In a flooded thruster motor, this piece joins the magnet ring, the shaft and the propeller. Distances run backward from the flange face of the plastic bearing sleeve (11 mm across) that it runs against.

- Shaft: stainless steel, 5.03 mm knurled end, pressed in. The knurl runs from 0.55 mm to the shaft's end at 9 mm.
- Magnet ring: bore 32.6, outside 35, back edge at 3 mm; bonded. The air gap to the stator is only 0.4 mm.
- Stator: ends 2.5 mm in front of the datum and must stay clear.
- Propeller: a cup of 35.4 mm bore whose 2 mm floor seats at 5.5 mm. It has a 10.1 mm centre hole and two M3 screws, 11 mm off the axis.
- End play at the sleeve: 0.15 mm.
- Loads: 0.5 N m peak, 40 N of thrust either way, 3,300 rpm, in seawater.

We need 480 a year.

The 0.4 mm air gap decides how this is made. The ring's spigot, the thrust face and the bore are turned in one chucking, so that they run true to each other. The spigot is 32.56 mm, 0.04 mm under the ring's bore.

Behind it a 35 mm flange, 2.5 mm thick, stops the ring and gives the propeller its seat. A 10 mm pilot centres the propeller. In front, an 11 mm face stands 0.35 mm proud, so that only it touches the sleeve.

The bore is 5 mm and grips the knurl over about 8.5 mm. Two M3 threads run through 5 mm of metal; at 0.5 N m each screw sees 0.5 / (2 × 0.011) = 23 N.

Aluminium 6061-T6 is light on the rotor and cuts fast, which counts at 480 a year. It is anodised against the sea. The knurl and the stainless screws break that film, and bare aluminium corrodes against stainless steel in seawater. So the shaft is pressed in with retaining compound, and the screws go in with jointing compound.

CAD program (CadQuery, mm):

```python
"""Rotor hub. Joins the magnet ring to the shaft and takes the propeller

z points forward; the sleeve's flange face, the brief's datum, lies at z = -16.
"""

import cadquery as cq

SHAFT_D = 5
SHAFT_Z = (-25, 25)
TUBE_END_Z = -15
SLEEVE_FLANGE = (11, 1)
END_PLAY = 0.15
ROTOR_D = 35
ROTOR_BORE = 32.6
ROTOR_Z = (-19, 1.5)
HUB_BACK_Z = -21.5
HUB_SPIGOT_Z = -16.5
HUB_PILOT_D = 10
PROP_SCREW_R = 11

HUB_THRUST_Z = TUBE_END_Z - SLEEVE_FLANGE[1] - END_PLAY
HUB_SPIGOT_D, HUB_EDGE = ROTOR_BORE - 0.04, 0.3

hub = (
    cq.Workplane("XY", origin=(0, 0, SHAFT_Z[0]))
    .circle(HUB_PILOT_D / 2)
    .extrude(HUB_BACK_Z - SHAFT_Z[0])
    .faces("<Z")
    .edges()
    .chamfer(HUB_EDGE)
    .faces(">Z")
    .workplane()
    .circle(ROTOR_D / 2)
    .extrude(ROTOR_Z[0] - HUB_BACK_Z)
    .faces(">Z")
    .workplane()
    .circle(HUB_SPIGOT_D / 2)
    .extrude(HUB_SPIGOT_Z - ROTOR_Z[0])
    .faces(">Z")
    .edges()
    .chamfer(HUB_EDGE)
    .faces(">Z")
    .workplane()
    .circle(SLEEVE_FLANGE[0] / 2)
    .extrude(HUB_THRUST_Z - HUB_SPIGOT_Z)
    .faces(">Z")
    .workplane()
    .hole(SHAFT_D)
    .polarArray(PROP_SCREW_R, 0, 360, 2)
    .hole(3)
)

result = hub
```
